We need the straight upper-arm member of a bench robot, joining shoulder housing to elbow housing.

Each housing has a round socket, bored 96 mm and 12 mm deep. The two face each other on one axis, with their mouths 266 mm apart; take the first mouth as z = 0. Each collar has twelve countersunk holes for M4 screws, 6 mm inside the mouth, every 30 degrees from 15. The screws must draw the collar tight, so the fit has to be close. The collars are 108 mm outside, and the member should not stand out beyond them.

The shoulder drive can put 157 N·m of bending into it, and the hand is some 600 mm further out, so stiffness counts more than strength. A 4 mm cable and a 1.8 mm coax run through the inside. Indoor use; 250 a year.

Bending stiffness for little weight, with cables inside, asks for a wide tube. Drawn 6061-T6, 100 mm outside and 84 mm inside, stays within the 108 mm collars and needs turning only at its ends.

Its second moment of area is 2.46 million mm⁴. At 157 N·m the tube bends through 157,000 × 266 / (69,000 × 2.46 million) = 0.00025 rad, which moves a hand 600 mm further out by about 0.2 mm.

Each end is turned to a 95.98 mm spigot, 0.02 under the bore, so the screws can close the collar on it. The spigots reach 12 mm in and seat on the sockets' floors, which sets the length at 290 mm overall. The full diameter stops 1 mm short of each mouth. At each end twelve M4 threads go right through the 6 mm spigot wall, and a 0.6 mm chamfer leads each end in.

The model, in build123d:

```python
"""Long tube."""

from dataclasses import dataclass
from build123d import *

DOWN = (Align.CENTER, Align.CENTER, Align.MAX)
FLIP = Rot(180, 0, 0)
TO_X = Rot(0, 90, 0)
M3 = 3
M4 = 4
M5 = 5
LEAD_IN = 0.6
SLIP = 0.06


@dataclass(frozen=True)
class Drive:
    """A joint's drive. z runs from the reducer's output face into the housing."""

    name: str
    flange_d: float
    flange_t: float
    flange_pcd: float
    screw: int
    body_d: float
    seat: float
    output_d: float
    output_pcd: float
    output_screw: int
    input_d: float
    input_bore: float
    stator_d: float
    stator_bore: float
    stack: float
    winding: float
    rotor_bore: float
    tie_pcd: float
    tie_length: float
    brake_t: float

    @property
    def stack_z(self):
        return REDUCER_BACK + PILOT_H + 1 + self.winding

    @property
    def lead_z(self):
        return self.stack_z + self.stack + LEAD_HOLE / 2 + 0.5

    @property
    def lip_z(self):
        return self.stack_z + self.stack + self.winding + 1 + BEARING_LIP

    @property
    def bearing_z(self):
        return self.lip_z + BEARING_FLOAT

    @property
    def brake_z(self):
        return self.bearing_z + BEARING_W + BEARING_FLOAT

    @property
    def back_z(self):
        return self.brake_z + self.brake_t

    @property
    def board_top(self):
        return self.back_z + STANDOFF_L + BOARD_T

    @property
    def case_d(self):
        return self.body_d - 1


LARGE = Drive("Large", flange_d=115, flange_t=9, flange_pcd=102, screw=M4, body_d=90, seat=21, output_d=76, output_pcd=57, output_screw=M5, input_d=35, input_bore=29,
              stator_d=70, stator_bore=51, stack=18, winding=5, rotor_bore=40, tie_pcd=80, tie_length=60, brake_t=15)
SMALL = Drive("Small", flange_d=84, flange_t=7, flange_pcd=74, screw=M3, body_d=64, seat=20, output_d=54, output_pcd=40, output_screw=M4, input_d=24, input_bore=19,
              stator_d=50, stator_bore=35, stack=14, winding=4, rotor_bore=26, tie_pcd=56.5, tie_length=50, brake_t=12)
JOINT_SCREWS = 6
REDUCER_BACK = 48.5
PILOT_H = 2
LEAD_HOLE = 4
BEARING_W = 7
BEARING_LIP = 0.9
BEARING_FLOAT = 0.3  # each side of the outer ring, since the reducer's input locates the shaft
STANDOFF_L = 8
BOARD_T = 1.6
HUB_T = 12
SEAM_GAP = 1
RADIAL_Z = 6
RADIAL_THREAD = 8
HUBS = {"Wide": (LARGE, 116), "Elbow": (LARGE, 106), "Shoulder": (LARGE, 96), "Forearm": (SMALL, 88), "Wrist": (SMALL, 70)}
WIDE_HUB, ELBOW_HUB, SHOULDER_HUB, FOREARM_HUB, WRIST_HUB = (size for _, size in HUBS.values())
TUBE_D, TUBE_BORE = 100, 84
JOINT_REACH = 75
GREY_UPPER_ARM = 416
SPAR_SPIGOT = 56
HEAVY_SOCKETS = (WIDE_HUB, ELBOW_HUB, SHOULDER_HUB, SPAR_SPIGOT)
HEAVY_SCREWS, HEAVY_FIT = 12, 0.02  # the fit is on the diameter
COUPLING_SPIGOT = 63
COUPLING_SCREWS = 4


def ring_of(pcd, count, start=0):
    return [Rot(0, 0, start + 360 * k / count) * Pos(pcd / 2, 0) for k in range(count)]


def at(z, spots, turn=Rot()):
    return [Pos(0, 0, z) * spot * turn for spot in spots]


def drill(spots, d, depth):
    """Cuts a hole down from each place, in the part that is being built."""
    with Locations(*spots):
        Cylinder(d / 2, depth, align=DOWN, mode=Mode.SUBTRACT)


def half_section(*corners):
    """Half the section of a round piece, from its corners (diameter, z) or (diameter, z, chamfer)."""
    points = [Vector(corner[0] / 2, corner[1]) for corner in corners]
    outline = []
    for k, (point, corner) in enumerate(zip(points, corners)):
        neighbours = points[k - 1], points[(k + 1) % len(points)]
        outline += [point + (other - point).normalized() * corner[2] for other in neighbours] if len(corner) > 2 else [point]
    with BuildSketch(Plane.XZ) as half:
        with BuildLine():
            Polyline(outline, close=True)
        make_face()
    return half.sketch


def radial_spots(place, bore, d=None):
    """The screws of a socket of that bore, on its bore or on another diameter."""
    count = HEAVY_SCREWS if bore in HEAVY_SOCKETS else COUPLING_SCREWS if bore == COUPLING_SPIGOT else JOINT_SCREWS
    return [place * spot for spot in at(-RADIAL_Z, ring_of(d or bore, count, 180 / count), TO_X)]


def spigot_d(bore):
    return bore - (HEAVY_FIT if bore in HEAVY_SOCKETS else SLIP)


GREY_TUBE_L = GREY_UPPER_ARM - 2 * JOINT_REACH


def tube_spots(length, near=SHOULDER_HUB, far=SHOULDER_HUB):
    return radial_spots(Location(), near) + radial_spots(Pos(0, 0, length) * FLIP, far)


length = GREY_TUBE_L

spigot = spigot_d(SHOULDER_HUB)
with BuildPart() as tube:
    revolve(half_section((TUBE_BORE, -HUB_T), (spigot, -HUB_T, LEAD_IN), (spigot, SEAM_GAP), (TUBE_D, SEAM_GAP), (TUBE_D, length - SEAM_GAP),
                         (spigot, length - SEAM_GAP), (spigot, length + HUB_T, LEAD_IN), (TUBE_BORE, length + HUB_T)), Axis.Z)
    drill(tube_spots(length), M4, RADIAL_THREAD)

result = tube.part
```
